- Forms the front, slope and roof of a controller's head, between two side cheeks 325 mm apart.
- Datum: middle of the nose's front (x, y), head underside (z). The cheeks' outline runs through y/z 0/0, 0/53, 68/53, 124/208, 461/208 and 473/196. The nose's corners belong to the cheeks.
- Screen yoke on the slope: four M4, x ±56, 22 and 138 mm up from its foot. Screen lead: 20 mm grommet, x -130, 110 mm up.
- Start button: 22 mm, x 114, z 26.5.
- Mains terminals inside, x ±39, y 258 to 397, are wired from above. Lid and side covers take M3 screws at x ±128 and ±148, y 218 and 408.
- Below, module fronts end at y 38; cooling air rises from y 47.
- The rear panel seats at y 473, up to z 191.
- Load: 4 kg screen, pressed with 30 N.
- 200 a year.

One strip of 1.5 mm DC01 with six bends makes soffit, nose, slope, roof and rear edge. Separate pieces would put seams across the visible front; this way the only long seams are those to the cheeks. At 200 a year, laser and press brake need no tooling. It is powder coated after welding.

- The soffit runs back to y 44. That is 6 mm behind the module fronts, so no finger gets in between, and 3 mm short of the rising air.
- The roof opening, 236 x 206 mm, lies over the mains terminals that are wired from above. It leaves a rim of 44 mm at each side for the lid's and covers' nuts.
- Threads are pressed-in nuts, as 1.5 mm of sheet would give an M4 screw only two turns.
- The rear edge comes down to z 180, so the rear panel laps it by 11 mm.
- The nose is cut back at both ends for the cheeks' chamfered corners.

The part in build123d (millimetres):

```python
"""Head wrapper. Soffit, nose, slope and roof in one strip between the cheeks."""

from itertools import pairwise
from math import radians, tan
from build123d import *

WIDTH, DEPTH = 328, 475
HALF = WIDTH / 2
SHEET, PLATE = 1.5, 2  # the two gauges; each is bent with an inside radius of its thickness
RELIEF = 2 * SHEET + 0.2  # a flange stops this short of a corner
REAR_Y = DEPTH - PLATE  # the seat of the rear panels
CLINCH_HOLE = {3: 4.2, 4: 5.4, 5: 6.4, 6: 8.7}
FRONT_Y = 38
HEAD_H, NOSE_H, NOSE_CHAMFER, REAR_CHAMFER = 208, 53, 15, 12
LEAN, SLOPE_Y = 20, 68
ROOF_Y = SLOPE_Y + (HEAD_H - NOSE_H) * tan(radians(LEAN))
HEAD_OPENING_H = 180
COVER_Y = (150, 434)
COVER_Z = 26
COVER_LEAN = 13
COVER_TOP_Y = COVER_Y[0] + (HEAD_H - SHEET - COVER_Z) * tan(radians(COVER_LEAN))
LID_Y = (COVER_Y[1] + COVER_TOP_Y) / 2
HATCH, LID_SCREWS, COVER_SCREWS = (236, 206), (256, 190), (296, 190)
NOSE_MID = NOSE_H / 2
BUTTON_X = 114
BUTTON_HOLE = 22.3
GROMMET_HOLE = 20
GROMMET_AT = (-130, 110)
YOKE_SCREWS = (112, 116)
YOKE_SCREW_Z = -70
PIVOT_UP = 150
BELOW = (Align.CENTER, Align.CENTER, Align.MAX)


def grid(pitch, at=(0, 0)):
    """The four corners of a hole pattern."""
    return [(at[0] + i * pitch[0] / 2, at[1] + j * pitch[1] / 2) for i in (-1, 1) for j in (-1, 1)]


def bent(*points, t=SHEET):
    """The section of a bent sheet: one face runs through the points, and the metal lies on its left."""
    near = [Vector(p) for p in points]
    ways = [(b - a).normalized() for a, b in pairwise(near)]
    lefts = [Vector(-way.Y, way.X) for way in ways]
    mitres = [lefts[0], *((a + b) / (1 + a.dot(b)) for a, b in pairwise(lefts)), lefts[-1]]
    far = [p + mitre * t for p, mitre in zip(near, mitres)]
    with BuildSketch(mode=Mode.PRIVATE) as section:
        Polygon(*near, *reversed(far), align=None)
        for p, q, (a, b) in zip(near[1:], far[1:], pairwise(ways)):
            outer, inner = (p, q) if a.cross(b).Z > 0 else (q, p)
            fillet(section.vertices().sort_by_distance(inner)[0], t)
            fillet(section.vertices().sort_by_distance(outer)[0], 2 * t)
    return section.sketch


HEAD_OUTLINE = [(REAR_Y, HEAD_OPENING_H), (REAR_Y, HEAD_H - REAR_CHAMFER), (REAR_Y - REAR_CHAMFER, HEAD_H),
                (ROOF_Y, HEAD_H), (SLOPE_Y, NOSE_H)]
SLOPE = Pos(0, SLOPE_Y, NOSE_H) * Rot(-LEAN, 0, 0)  # z runs up the slope, y into the head

half, nose = HALF - SHEET, HALF - NOSE_CHAMFER - 1.2
with BuildPart() as wrapper:
    extrude(Plane.YZ * bent(*HEAD_OUTLINE, (0, NOSE_H), (0, 0), (FRONT_Y + 6, 0)), half, both=True)
    with BuildSketch():
        run = NOSE_CHAMFER + 1.5 - RELIEF
        Polygon((nose, 0), (half, 0), (half, RELIEF + run), (half - run, RELIEF), (nose, RELIEF), align=None)
        mirror(about=Plane.YZ)
    extrude(amount=NOSE_H, dir=(0, 0, 1), mode=Mode.SUBTRACT)
    with Locations(Plane.XZ * Pos(BUTTON_X, NOSE_MID)):
        Cylinder(BUTTON_HOLE / 2, SHEET, align=BELOW, mode=Mode.SUBTRACT)
    with BuildSketch(Plane(SLOPE * Plane.XZ.location)):
        with Locations(*grid(YOKE_SCREWS, (0, PIVOT_UP + YOKE_SCREW_Z))):
            Circle(CLINCH_HOLE[4] / 2)
        with Locations(GROMMET_AT):
            Circle(GROMMET_HOLE / 2)
    extrude(amount=-SHEET, mode=Mode.SUBTRACT)
    with BuildSketch(Plane.XY.offset(HEAD_H)):
        with Locations((0, LID_Y)):
            RectangleRounded(*HATCH, 6)
            with Locations(*grid(LID_SCREWS), *grid(COVER_SCREWS)):
                Circle(CLINCH_HOLE[3] / 2)
    extrude(amount=-SHEET, mode=Mode.SUBTRACT)

result = wrapper.part
```
